- Backbone of a powered prosthetic hand; 20 a year, dry use.
- Datum, mm: x wrist to fingers, y toward the little finger, z out of the back.
- Drive wall bears on x 15: four M2 at y −25.8/47.8, z −1.8/−7.3.
- Drives drop in from the back and fill y −21 to 44, up to x 64.
- Finger mounts, 16 wide, on faces at z 5, 5, 3, 1. Knuckles at (105, −24), (112, 0), (107, 25), (98, 47), fanned −9, 0, 6, 9°; two M2 each, 23 behind the knuckle, 8 apart.
- Thumb bracket under z −3: M2 at (34.5, −37.2), (40.2, −31.5).
- Screw drive's end plate on z 1: M2 at (54.6, 49.2), (60.2, 49.2).
- Covers: M2 at (72, −24), (66.5, 49.3), (87.5, 0), (32, −27), (35, 48). Board: (80.3, 8.6), (70, 42); its motor and switch sockets, x 61.5 to 75, y −6 to 30, are plugged from the back through the frame.
- Service port in the palm cover: 13.8 across at (60, 52, −10); its plug reaches in to y 48.8.
- Load: 100 N along z on the fingertips, x 205.

The drives need an open middle, so the frame is two rails round a window, joined by a bar under the fingers. It is milled from 7075-T6, which needs no die or mould for 20 a year.

The base thickness is 4 mm, from z −3 to 1. Plain rails of that height would fail the leaning load: at x 22 the moment is 100 × 183 = 18.3 N m, and two rails 14.1 mm wide together have 37.6 mm³, which gives 487 MPa, about the yield. So the thumb's rail gets a rib up to z 5, and the other a keel down to z −10. The weakest place is now near x 72, where the arms are flat and, less a screw hole, 34 mm wide: 13 300 / 91 = 147 MPa.

Finger seats stand up to 4 mm above the bar, at their mounts' heights and fan angles. The window's corners have 3.1 mm radius, for a 6 mm cutter. The wall's screws get threads 6 mm deep.

The model, in build123d:

```python
"""Palm frame. Two rails round the drives, one with a rib and one with a keel, and a bar with a seat for each finger; the thumb's plate stands out from its rail, away from the drives."""

import math
from build123d import *

KNUCKLES = {"index": (105, -24, 0, -9), "middle": (112, 0, 0, 0), "ring": (107, 25, -2, 6), "little": (98, 47, -4, 9)}  # x, y, z, fan
FINGERS = list(KNUCKLES)
THUMB_AT = (43.5, -40.5, -12)
THUMB_SLANT = 45
WIDTH = 16
MOUNT_FOOT, MOUNT_HEEL, MOUNT_SCREWS, FRAME_EDGE = (5, 11), -27, [(-23, -4), (-23, 4)], -19
LUG_R = 5
BRACKET_SCREWS = [(-4, 8.7), (4, 8.7)]
BACK_SCREWS = [(72, -24), (66.5, 49.3)]
PALM_SCREWS = [(87.5, 0), (32, -27), (35, 48)]
FRAME_LOW, FRAME_TOP, POST_LOW, POST_END = -3, 1, -10, 22
RAILS = ((-29.5, -22.3), (44.6, 51.5))
RIB_END, RIB_TOP = 68.5, 5  # a rib on the thumb's rail
KEEL = [(15, 44.6), (72, 44.6), (72, 47.4), (53, 47.4), (50, 52), (15, 52)]  # and a keel under the other, which passes the service port
BAY = [(64, -22.3), (76.5, -12), (76.5, 27.5), (67, 33), (67, 44.6)]  # the front of the frame's window, over the board's sockets
WALL_X = (8, 15)
FRAME_SCREWS = [(y, z) for y in (-25.8, 47.8) for z in (-1.8, -7.3)]
END_SCREWS = [(54.6, 49.2), (60.2, 49.2)]
BOARD_FRONT = [(80.3, 8.6), (70, 42)]
PITCH = {1.6: 0.35, 2: 0.4, 2.5: 0.45, 3: 0.5, 4: 0.7}
X = Vector(1, 0, 0)
Z = Vector(0, 0, 1)
THUMB_AXIS = Pos(*THUMB_AT) * Rot(0, 0, THUMB_SLANT)


def tan(a):
    return math.tan(math.radians(a))


def seat(finger):
    """A finger's knuckle, fanned but level with the palm."""
    x, y, z, fan = KNUCKLES[finger]
    return Pos(x, y, z) * Rot(0, 0, fan)


def at(frame, *point):
    return (frame * Pos(*point)).position


def facing(point, way):
    return Location(Plane(point, z_dir=way))


def slab(x, y, z):
    """A block between limits."""
    return Solid.make_box(max(x) - min(x), max(y) - min(y), max(z) - min(z), Plane((min(x), min(y), min(z))))


def rod(d, start, way, length):
    return Solid.make_cylinder(d / 2, length, Plane(start, z_dir=way))


def outline(points, radius=0, plane=Plane.XY, inner=0):
    """A closed polygon with all its corners rounded, or only the inner ones."""
    area = sum(a[0] * b[1] - a[1] * b[0] for a, b in zip(points, [*points[1:], points[0]]))
    corners = [Vector(*p) for p in (points if area > 0 else points[::-1])]
    with BuildSketch(plane) as sketch:
        Polygon(*corners, align=None)
        if radius:
            fillet(sketch.vertices(), radius)
        if inner:
            hollow = [b for a, b, c in zip([corners[-1], *corners], corners, [*corners[1:], corners[0]]) if (b - a).cross(c - b).Z < 0]
            fillet([sketch.vertices().sort_by_distance(p)[0] for p in hollow], inner)
    return sketch.sketch


def stepped(steps, start, way):
    """A round cut from its (diameter, depth) steps."""
    section = Face(Wire.make_polygon([(0, 0, steps[0][1]), *((d / 2, 0, z) for d, z in steps if d), (0, 0, steps[-1][1])]))
    return facing(start, way) * Solid.revolve(section, 360, Axis.Z)


def drilled(d, start, way, depth, angle=118):
    return stepped([(d, 0), (d, depth), (0, depth + d / 2 / tan(angle / 2))], start, way)


def tapped(d, start, way, depth):
    """A blind thread, with the tap drill's hole beyond it."""
    core, end = d - PITCH[d], depth + 1.6 * PITCH[d]
    return stepped([(d, 0), (d, depth), (core, depth), (core, end), (0, end + core / 2 / tan(59))], start, way)


def cut(*shapes):
    add(list(shapes), mode=Mode.SUBTRACT)


SEAT_SCREWS = [at(seat(f), x, y, MOUNT_FOOT[0]) for f in FINGERS for x, y in MOUNT_SCREWS]
THUMB_SCREWS = [at(THUMB_AXIS, x, y, 0) for x, y in BRACKET_SCREWS]
FRAME_THREADS = [*((p.X, p.Y) for p in (*SEAT_SCREWS, *THUMB_SCREWS)), *BACK_SCREWS, *PALM_SCREWS, *END_SCREWS, *BOARD_FRONT]
FRAME_OUTLINE = [(WALL_X[1], RAILS[0][0]), (POST_END, RAILS[0][0]), *(tuple(at(THUMB_AXIS, x, y, 0))[:2] for x, y in ((-7.8, 12.5), (-7.8, -LUG_R), (18, -LUG_R))),
                 *(tuple(at(seat(f), FRAME_EDGE, s * (5.6 if f == "middle" else 7.6), 0))[:2] for f in FINGERS for s in (-1, 1)), (WALL_X[1], RAILS[1][1]), (WALL_X[1], RAILS[1][0]), *BAY[::-1], (WALL_X[1], RAILS[0][1])]
FRAME_THREAD = 6

with BuildPart() as frame:
    with BuildSketch(Plane.XY.offset(FRAME_LOW)) as plan:
        Polygon(*FRAME_OUTLINE, align=None)
        fillet([v for v in plan.vertices() if v.X > WALL_X[1] + 1], 3.1)
    extrude(amount=FRAME_TOP - POST_LOW + FRAME_TOP - FRAME_LOW, dir=Z)
    extrude(amount=FRAME_LOW - POST_LOW, to_extrude=plan.sketch, dir=-Z)
    pads = [seat(f) * slab((MOUNT_HEEL, 0), (-WIDTH / 2, WIDTH / 2), (-WIDTH, MOUNT_FOOT[0])) for f in FINGERS]
    rib, keel = slab((0, RIB_END), RAILS[0], (FRAME_LOW, RIB_TOP)), Solid.extrude(outline(KEEL, inner=3.1).face(), Z * POST_LOW)
    cut(slab((0, 120), (-60, 60), (FRAME_TOP, 30)).cut(*pads, rib), slab((POST_END, 120), (-60, 60), (POST_LOW, FRAME_LOW)) - keel)
    cut(drilled(2.2, (*PALM_SCREWS[-1], POST_LOW), Z, FRAME_LOW - POST_LOW))
    cut(*(rod(2, (x, y, POST_LOW), Z, 20) for x, y in FRAME_THREADS), *(tapped(2, (WALL_X[1], y, z), X, FRAME_THREAD) for y, z in FRAME_SCREWS))

result = frame.part
```
